Two of these hold a bar with three monitors, about 16 kg in all, above a simulator's console; 120 are needed a year. Each is fixed to the inner face of the console's back wall by two M6 screws from behind, 110 mm apart. From the lower screw, the bar's middle is 323 mm up; the bar is 130 mm high, and its rear face stands 30 mm in front of the wall. On the way, the post passes a 32 mm wide notch in the console's roof at 151 mm. Somebody may push the monitors with 300 N, shared by both posts.

Wall and bar are 30 mm apart, so a round tube of 30 touches both, passes the notch with 1 mm on each side and can be welded to the bar without spacers. It is S235 with a 2.5 wall, sawn to 415 mm.

Each post takes 150 N at 213 mm above its upper screw, which makes 32 N·m. At that screw's hole this push gives less than 40 MPa, even if I ignore what fills the hole.

A 2.5 mm wall is too thin for a good M6 thread. I therefore drill 12 mm holes through the wall-side skin only, 30 and 140 mm from the lower end, for threaded bushes that are welded in flush. The top ends 3 mm below the bar's upper edge.

The model, in CadQuery:

```python
"""Monitor post.

z = 0 is its lower end, 30 mm below the lower screw; +x faces the wall. MAST_Z and MAST_BOLTS are heights above the floor.
"""

import cadquery as cq

WELD_HOLE = 12
MAST_D = 30
MAST_WALL = 2.5
MAST_Z = (1130, 1545)
MAST_BOLTS = (1160, 1270)

post = (
    cq.Workplane("XY")
    .circle(MAST_D / 2)
    .circle(MAST_D / 2 - MAST_WALL)
    .extrude(MAST_Z[1] - MAST_Z[0])
)

holes = (
    cq.Workplane("YZ")
    .pushPoints([(0, z - MAST_Z[0]) for z in MAST_BOLTS])
    .circle(WELD_HOLE / 2)
    .extrude(MAST_D)
)

result = post.cut(holes)
```
